Please design the catch that holds the rear drawer in a floor robot. The user presses it down with a finger and pulls the drawer out; pushed in, the drawer must lock by itself.

Datum: floor under the robot's middle, rear +y, mm.
- Drawer: a slot 48.1 wide in its curved rear wall (outer radius about 161.5, 2 thick) leads to a pocket with its floor at z 42 and its back at y 139. Behind the wall, beside the slot, 2.3 is free in front of two rails.
- A post 5.6 across at y 143.8 ends at z 54 under an 8.5 washer head. Round it stands a spring, 8 across, which should be 10 long at rest. It gives 4 N there and 8 N after 3 more.
- Robot housing: lower edge at z 66.5, inner radius 158.8.

Someone will lift the loaded robot, 27.5 N, by the drawer. 500,000 a year.

The catch slides straight down by 3. It is an ABS moulding that draws along the pull direction, without slides.

The face is 47 wide, which leaves 0.55 on each side of the slot, and follows the drawer's curve. A hollow of about 43 × 16 gives the finger a ledge to press.

On top a barb 14 wide rises 2.2 behind the housing's edge. Pressing the catch by 3 frees it with 0.8 to spare. The barb's front slopes, so the housing pushes the catch down as the drawer goes in. At the edge the barb is about 4 thick: 27.5 / (14 × 4.1) = 0.5 MPa of shear.

Guides reach 1.7 past each side and run between wall and rails, so the catch can't fall out or tip. A tab at z 52 to 54 forks round the post. The spring pushes under it, and the washer head stops it on top. The lower edge at z 45 meets the pocket's floor after 3, which protects the spring.

The wall that closes the hollow begins at y 149, clear of the washer head. The head reaches y 143.8 + 8.5 / 2 = 148.05, so a wall at y 148 would overlap it by 0.05, and the catch would jam. At y 149 the wall leaves 0.95 to the head, and the hollow is still 10.7 deep in the middle.

The part in FreeCAD (millimetres):

```python
"""Latch. A finger in its hollow pushes it down, and its barb leaves the shell's rim."""

import math
import FreeCAD as App
import Part
from FreeCAD import Vector

DRAFT, FINE_DRAFT = 0.7, 0.55
WALL = 2.5
THIN = 2
POST = 5.4
SIDES = (1, -1)  # left, right
HEIGHT = 80
RADIUS = 162  # at the seam
LEAN = 0.015  # of the side wall
SEAM = 21

BIN_TOP = 65.4
BAND_Z = 66.5
LATCH_WIDTH = 47
LATCH_Y = 149  # the wall behind the hollow clears the post's washer head
LATCH_Z = 45
LATCH_POCKET, LATCH_POST_Y, LATCH_TAB = 139, 143.8, 52


def rect(x0, x1, z0, z1, y, r=0):
    """An upright rectangle at y, with corner radius r."""
    if not r:
        return Part.makePolygon([Vector(x0, y, z0), Vector(x1, y, z0), Vector(x1, y, z1), Vector(x0, y, z1), Vector(x0, y, z0)])
    k = r * (1 - math.sqrt(0.5))
    corners = [
        [(x0, z0 + r), (x0 + k, z0 + k), (x0 + r, z0)],
        [(x1 - r, z0), (x1 - k, z0 + k), (x1, z0 + r)],
        [(x1, z1 - r), (x1 - k, z1 - k), (x1 - r, z1)],
        [(x0 + r, z1), (x0 + k, z1 - k), (x0, z1 - r)],
    ]
    corners = [[Vector(x, y, z) for x, z in corner] for corner in corners]
    edges = []
    for corner, following in zip(corners, corners[1:] + corners[:1]):
        edges.append(Part.Arc(*corner).toShape())
        edges.append(Part.LineSegment(corner[2], following[0]).toShape())
    return Part.Wire(edges)


def prism(x0, x1, z0, z1, y0, y1, r=0, draft=DRAFT):
    """The rectangle at y0, drawn to y1; it narrows on the way by the draft."""
    d = abs(y1 - y0) * math.tan(math.radians(draft))
    start = rect(x0, x1, z0, z1, y0, r)
    end = rect(x0 + d, x1 - d, z0 + d, z1 - d, y1, r - d if r else 0)
    return Part.makeLoft([start, end], True, True)


def side_r(z):
    return RADIUS - (z - SEAM) * LEAN


def side_cone(inset, z0=SEAM - 1, z1=HEIGHT):
    """All that lies within the side wall's face, less an inset."""
    return Part.makeCone(side_r(z0) - inset, side_r(z1) - inset, z1 - z0, Vector(0, 0, z0))


LATCH_GUIDE = 1.7  # how far the latch's guides reach behind the bin's wall
LATCH_GUIDE_Y = math.sqrt((side_r(BIN_TOP) - THIN) ** 2 - (LATCH_WIDTH / 2 + LATCH_GUIDE) ** 2) - 0.25

half, top = LATCH_WIDTH / 2, BIN_TOP - 0.2
barb_y = side_r(BAND_Z) - WALL - 0.5

latch = prism(-half, half, LATCH_Z, top, barb_y, LATCH_Y, 1.5)
latch = latch.fuse(prism(-half, half, LATCH_Z, top, barb_y, 170, 1.5).common(side_cone(0)))
latch = latch.cut(prism(-half + 2, half - 2, LATCH_Z + 2.2, top - 2, 165, LATCH_Y + 1.8, 1.5))

barb = [(barb_y - 6, top - 1), (barb_y, top - 1), (barb_y, BAND_Z + 2.2), (barb_y - 1, BAND_Z + 2.2), (barb_y - 6, top)]
barb = Part.makePolygon([Vector(-7, y, z) for y, z in barb + barb[:1]])
pads = [Part.Face(barb).extrude(Vector(14, 0, 0))]
for s in SIDES:  # guides behind the bin's wall and a fork round its post
    x = min(s * (half - 1), s * (half + LATCH_GUIDE))
    pads.append(Part.makeBox(1 + LATCH_GUIDE, THIN, top - 3 - LATCH_Z, Vector(x, LATCH_GUIDE_Y - THIN, LATCH_Z)))
pads.append(prism(-7, 7, LATCH_TAB - 0.05, LATCH_TAB + THIN + 0.04, LATCH_Y + 1, LATCH_POCKET + 0.6, 0, FINE_DRAFT))
latch = latch.multiFuse(pads).removeSplitter()

# the fork's slot widens from the post towards its mouth
post_r, mouth_r, mouth_y = POST / 2 + 0.15, POST / 2 + 0.4, 130
sine = (mouth_r - post_r) / (LATCH_POST_Y - mouth_y)
cosine = math.sqrt(1 - sine ** 2)
z = LATCH_TAB - 1
a = Vector(mouth_r * cosine, mouth_y + mouth_r * sine, z)
b = Vector(post_r * cosine, LATCH_POST_Y + post_r * sine, z)
c = Vector(-b.x, b.y, z)
d = Vector(-a.x, a.y, z)
slot = Part.Wire([
    Part.LineSegment(a, b).toShape(),
    Part.Arc(b, Vector(0, LATCH_POST_Y + post_r, z), c).toShape(),
    Part.LineSegment(c, d).toShape(),
    Part.LineSegment(d, a).toShape(),
])
latch = latch.cut(Part.Face(slot).extrude(Vector(0, 0, THIN + 2)))

result = latch.removeSplitter()
Part.show(result)
```
